Please draw the rear housing of a small laboratory quick coupling. Zero is the plane where it meets the front housing, and distances run rearward.

The front housing, in glass-filled PP, has a spigot 8.8 across, 3.5 long and bored 7.1. The joint is permanent, leak-tight and free of adhesive. A sliding sleeve, 6.5 outside and 5.5 inside at its end, must be stopped at 3.0. A valve stem's base, 5.5 across and 0.8 thick, sits with its rear face at 6.5; a spring 5.2 across presses it there with up to 13 N.

From the rear comes a 1/4-28 UNF flat-bottom nut with a ferrule under 5.2. The floor lies 6.4 to 8.5 deep. Users tighten the nut to 0.3 N m while their fingers hold this part.

Water or 70% ethanol flows through at up to 1 bar, 0.6 L/min. There is room for 19 mm of length and 15 across. We need 200,000 a year.

The joint settles the material: PP-GF30, the same as the spigot, so the two can be welded ultrasonically. The socket guides the spigot at 9.0 mm and then narrows to 8.4. That overlap melts π × (4.4² − 4.2²) × 1.2 = 6.5 mm³. It runs into a trap of 8.5 mm³, screened from the liquid by a ring-shaped dam that stands inside the spigot. The dam's end, at 3.0, stops the sleeve. The spigot ends 0.5 mm short of the trap's floor, so only the collar lands and sets the length.

Behind the dam a 5.6 well takes the spring. Its seat, 5.44 across, grips the stem's base.

A 1.5 hole leads to the port, whose flat floor lies 6.5 mm down. An unscrewing core moulds the thread. Twelve round ribs, 10.1 mm across their tips, give the fingers grip. They are filled in toward the mould's split so that they draw. The collar has a label panel sunk 0.3 to 0.4 mm.

CAD program (CadQuery, mm):

```python
"""Termination."""

from math import cos, pi, radians, sin, tan
import cadquery as cq

LENGTH = 30.7
DRAFT, EDGE, PLAY = 0.6, 0.2, 0.1  # PLAY: a side, where mouldings slide
SEAM_Y = 16
SPIGOT_D, SPIGOT_L, WELD_L, WELD_MELT = 8.8, 3.5, 1.2, 0.2  # WELD_MELT: the shear joint's interference a side
CHAMBER_D = 6.9
BASE_Y = 21.7
BASE_D = 5.5
BASE_T = 0.8
BASE_GRIP = 0.06
COLLAR_R, COLLAR_L, RIM_R, RIM_L, RIM_EDGE, RIM_FLAT, SHOULDER_DRAFT = 5.6, 5.6, 5.45, 1.2, 0.3, 5.1, 3
RIBS, RIB_R, RIB_TIP, ROOT_R, ROOT_BLEND = 12, 0.75, 5.05, 4.1, 0.25
LABEL_Y = 2.5
LABEL_W = 2.1
LABEL_ARC = 76
LABEL_DEPTH = 0.3
PORT_D = 6.35
PORT_DEPTH = 6.5
PORT_LEAD = 0.5
FLOW_D, WELL_D, TRAP_L, DAM_L = 1.5, 5.6, 0.5, 0.5
TERM_L = LENGTH - SEAM_Y
SLOPE = tan(radians(DRAFT))


def turned(*points):
    """A round solid about y, from (radius, y) corners that are closed along the axis."""
    corners = [(0, points[0][1]), *points, (0, points[-1][1])]
    return cq.Workplane("XY").polyline(corners).close().revolve(360, (0, 0, 0), (0, 1, 0))


def socket():
    """The termination's inside: socket, weld band, a flash trap that a dam shuts off from the liquid, spring well, the stem's seat, through hole and port."""
    guide, band, band_y = SPIGOT_D / 2 + PLAY, SPIGOT_D / 2 - WELD_MELT, SPIGOT_L - WELD_L
    dam, trap, grip = CHAMBER_D / 2, SPIGOT_L + TRAP_L, (BASE_D - BASE_GRIP) / 2
    base, floor = BASE_Y - SEAM_Y, TERM_L - PORT_DEPTH
    return turned((guide + EDGE, 0), (guide, EDGE), (guide, band_y - guide + band), (band, band_y), (band, trap),
                  (dam + PLAY / 2, trap), (dam, SPIGOT_L - DAM_L), (WELL_D / 2, SPIGOT_L - DAM_L),
                  (WELL_D / 2 - (base - SPIGOT_L) * SLOPE, base - EDGE), (grip, base), (grip, base + BASE_T), (FLOW_D / 2, base + BASE_T),
                  (FLOW_D / 2, floor), (PORT_D / 2, floor), (PORT_D / 2, TERM_L - PORT_LEAD), (PORT_D / 2 + PORT_LEAD, TERM_L))


lean, rim_y = (RIM_R - ROOT_R) * tan(radians(SHOULDER_DRAFT)), TERM_L - RIM_L

# Collar and end rim
term = (
    turned((COLLAR_R, 0), (RIM_R, COLLAR_L), (ROOT_R - EDGE, COLLAR_L + lean), (ROOT_R - EDGE, rim_y - lean), (RIM_R, rim_y),
           (RIM_R, TERM_L))
    .edges("%CIRCLE")
    .filter(lambda e: e.radius() > RIB_TIP)
    .fillet(RIM_EDGE)
)
flats = (
    cq.Workplane("XY")
    .pushPoints([(side * (RIM_FLAT + RIM_L / 2), TERM_L - RIM_L / 2) for side in (1, -1)])
    .box(RIM_L, 2 * RIM_L, 2 * RIM_R)
)
term = term.cut(flats)

# Grip ribs, filled in toward the mould's split
rib_length = COLLAR_L - rim_y  # negative: the XZ plane faces -y
rib_at = RIB_TIP - RIB_R
ribs = (
    cq.Workplane("XZ", origin=(0, COLLAR_L, 0))
    .circle(ROOT_R)
    .extrude(rib_length)
    .pushPoints([(rib_at, 0), (-rib_at, 0)])
    .circle(RIB_R)
    .extrude(rib_length)
)
for i in range(1, RIBS // 2):
    angle = 2 * pi * i / RIBS
    ribs = (
        ribs.moveTo(rib_at * cos(angle), 0)
        .slot2D(2 * (rib_at * sin(angle) + RIB_R), 2 * RIB_R, 90)
        .extrude(rib_length)
    )
ribs = (
    ribs.faces("<Y")
    .wires()
    .toPending()
    .offset2D(ROOT_BLEND)
    .offset2D(-ROOT_BLEND)
    .extrude(rib_length, combine=False)
)
term = term.union(ribs)

# Sunk label panel
label = (
    cq.Workplane("XY")
    .moveTo(RIM_R - LABEL_DEPTH, LABEL_Y)
    .rect(RIM_L, LABEL_W, centered=False)
    .revolve(LABEL_ARC, (0, 0, 0), (0, 1, 0))
    .rotate((0, 0, 0), (0, 1, 0), -90 - LABEL_ARC / 2)
)

result = term.cut(label).cut(socket())
```
